- Seals a steel brake pipe in the outlet of a hydraulic cylinder made of iron.
- Datum: the flat floor of the outlet hole, 13 mm below the outlet's face.
- Above the datum the hole is 9 mm across, then tapped M10 x 1 for the pipe nut.
- Below it is a reamed 5 mm hole, 4.5 mm deep, leading to a 3 mm drilling that must stay open.
- The 4.75 mm pipe has an inverted double flare to SAE J512. It needs a raised 84 degree cone with its tip 5.5 mm above the datum.
- It must stay in place when the pipe is taken off.
- 40 bar, DOT 4 fluid, -40 to 120 °C.
- Quantity: 20,000 a year.

A raised cone at the bottom of a threaded hole is awkward to cut in the iron itself, so it is a separate insert. Free-cutting brass yields a little under the steel flare and turns quickly from bar.

The 5.025 mm shank is 0.025 mm tight in the reamed hole, which holds the seat when the pipe comes off. It is 4 mm long, so the shoulder lands on the floor before the shank bottoms. A small taper at its end starts the press.

The shoulder is 8.6 mm across, 0.2 mm clear of the hole all round. From there the 84 degree cone narrows to 3.6 mm at the required height. The 3 mm bore matches the drilling below and leaves a shank wall of 1 mm.

CAD program (OpenSCAD, mm):

```openscad
// Pipe seat.

$fn = 96;

PIPE_HOLE_L = 13;
SEAT_BORE = 5;
GALLERY_D = 3;
EDGE = 0.5;
FLARE_ANGLE = 84;
FLARE_TIP_D = 3.6;
FLARE_TIP_DEPTH = 7.5;
PIPE_SEAT_D = 8.6;
PIPE_SEAT_SHANK = 4;
PIPE_SEAT_PRESS = 0.025;
PIPE_SEAT_H = PIPE_HOLE_L - FLARE_TIP_DEPTH;
FLARE_H = (PIPE_SEAT_D - FLARE_TIP_D) / 2 / tan(FLARE_ANGLE / 2);

r = PIPE_SEAT_D / 2;
shank = (SEAT_BORE + PIPE_SEAT_PRESS) / 2;
bore = GALLERY_D / 2;

module seat() {
    rotate_extrude()
        polygon([
            [bore, -PIPE_SEAT_SHANK],
            [shank - 0.2, -PIPE_SEAT_SHANK],
            [shank, EDGE - PIPE_SEAT_SHANK],
            [shank, 0],
            [r, 0],
            [r, PIPE_SEAT_H - FLARE_H],
            [FLARE_TIP_D / 2, PIPE_SEAT_H],
            [bore, PIPE_SEAT_H],
        ]);
}

seat();
```
